Where two units of a battery tower plug together, rain must not run in along the connector (IP55). This ring seals the joint. It stays in the upper unit, and the lower unit's plastic tower pushes up through it.

Datum: the connector's middle, z = 0 on the inside of the upper unit's floor.

- Floor: window of 30 x 124 mm.
- Groove in the plug, over the floor: 35 x 129 mm, corner radius 10.5 mm, with its roof at z = 6.
- Tower: 25.6 x 119.6 mm with 5.8 mm corners at z = 3. Its sides lean in by 1°. Its top measures 24.9 x 118.9 mm and has a 1.2 mm edge radius.

The plug lines itself up with the tower, sliding up to 1.5 mm over the floor. How deep the tower enters varies a little with the units' heights. Temperatures run from -5 to +45 °C, and units are taken off and put back for service. Allow for 250,000 a year.

The depth of entry varies, so the ring seals on the tower's sides and not on its end. With 1° of slope, a height error of 1 mm changes the squeeze by only 0.02 mm.

- **Lip:** a pointed rib at mid-height runs all round. Its free opening is about 24.4 x 118.4 mm, against a tower of 25.6 x 119.6 mm there, so it is squeezed by 0.6 mm a side. The tower's rounded top edge enters it and pushes it open.
- **Body:** 6 mm high, to fill the space between floor and groove roof, and 35 x 129 mm outside, to fit the groove.
- **Symmetry:** upper and lower halves are alike, so it cannot be fitted upside down. The sloped flanks let the tower pass in both directions.

It is moulded in liquid silicone of 40 Shore A. That stays soft at -5 °C, and a self-lubricating grade lets the lip slide without grease.

The part in build123d (millimetres):

```python
"""Stack seal. Lies between the plug's rebate and the sleeve's floor. Its lip bears on the tower's sides, so that it seals whatever the gap between the tiers. Here z = 0 is the ring's mid-height, 3 mm above the inside of the upper unit's floor."""

from build123d import *

MOULD_R = 0.6
TOWER_W = 26
TOWER_L = 120
TOWER_R = 6
WINDOW_PLAY = 1.5
SEAL_H, SEAL_BACK, SEAL_LIP = 6, 4.5, -0.9  # the stack seal's height, and its back and lip from the tower's outline: the lip is squeezed by 0.6


def pads(w, h, r, *spots):
    with BuildSketch(mode=Mode.PRIVATE) as sketch:
        with Locations(*spots or [(0, 0)]):
            RectangleRounded(w, h, r) if r else Rectangle(w, h)
    return sketch.sketch


def outline(*corners):
    """A polygon through (x, y), or (x, y, radius) where the corner is round."""
    if sum(a[0] * b[1] - b[0] * a[1] for a, b in zip(corners, (*corners[1:], corners[0]))) < 0:
        corners = corners[::-1]
    with BuildSketch(mode=Mode.PRIVATE) as sketch:
        Polygon(*[corner[:2] for corner in corners], align=None)
        for x, y, radius in (corner for corner in corners if len(corner) == 3):
            fillet(sketch.vertices().sort_by_distance((x, y, 0))[0], radius)
    return sketch.sketch


def connector_window(margin=WINDOW_PLAY):
    return pads(TOWER_W + 2 * margin, TOWER_L + 2 * margin, TOWER_R + margin)


half = SEAL_H / 2
flank = [(WINDOW_PLAY, half - 0.8, 0.5), (WINDOW_PLAY, half), (SEAL_BACK - 0.1, half, MOULD_R)]
section = outline((SEAL_LIP - 0.2, 0, 0.5), *flank, (SEAL_BACK, 0), *[(x, -z, *radius) for x, z, *radius in reversed(flank)])
with BuildPart() as seal:
    sweep(Plane.XZ * Pos(TOWER_W / 2, 0) * section, connector_window(0).wire())

result = seal.part
```
